Each leg of a toy gantry crane starts with this piece, which joins two brackets on the foot to a narrower plate above. With the middle between the brackets' M4 screws as datum, those screws are 20 mm to either side. The brackets' bends begin 5.2 mm below the screw line. The upper plate, 30 mm wide, is held by two M4 screws 10 mm either side of the middle and 60 mm up. The leg carries 5 N down, and a push along the bridge bends it out of its plane with 30 N mm at the datum. Other models use the piece too, on a 10 mm grid of M4 holes. The need is 40,000 a year, for indoor play by children.

The screws stand 40 mm apart below and 20 mm apart above, so the outline tapers: 51 mm at the base, 30 mm at the top, 70 mm high. The lower edge lies 5 mm under the screw line and clears the brackets' bends by 0.2 mm.

Flat DC01 of 0.8 mm is enough. Bending is greatest at the bottom row. There, about 49.5 mm of width less five 4.3 mm holes leaves 28 mm, so the modulus is 28 x 0.8² / 6 = 3.0 mm³ and 30 N mm give 10 MPa.

The piece is pierced and blanked in a two-station die. Five holes fill the base row and three each of the six rows above, all on the 10 mm grid. The corners are rounded to 2 mm for children's hands.

The model, in CadQuery:

```python
"""Lower leg plate."""

import cadquery as cq

PITCH = 10
EDGE = PITCH / 2  # last hole to the end of a strip or plate
HOLE = 4.3  # passes M4 screws and 4 mm shafts
PLATE = 0.8
CORNER_R = 2
LEG_ROWS, LEG_COLUMNS, LEG_BASE_COLUMNS, LEG_BASE_W = 7, 3, 5, 51
LEG_SPAN = (LEG_ROWS - 1) * PITCH


def row(count):
    """Places of count holes on the grid, about their middle."""
    return [(k - (count - 1) / 2) * PITCH for k in range(count)]


LOWER_LEG_OUTLINE = [(-LEG_BASE_W / 2, -EDGE), (LEG_BASE_W / 2, -EDGE), (LEG_COLUMNS * EDGE, LEG_SPAN + EDGE), (-LEG_COLUMNS * EDGE, LEG_SPAN + EDGE)]
LOWER_LEG_HOLES = [(x, 0) for x in row(LEG_BASE_COLUMNS)] + [(x, k * PITCH) for k in range(1, LEG_ROWS) for x in row(LEG_COLUMNS)]
outline = LOWER_LEG_OUTLINE
holes = LOWER_LEG_HOLES

plate = (
    cq.Workplane("XY")
    .polyline(outline)
    .close()
    .extrude(PLATE)
    .edges("|Z")
    .fillet(CORNER_R)
    .faces(">Z")
    .workplane(origin=(0, 0, 0))
    .pushPoints(holes)
    .hole(HOLE)
)

result = plate
```
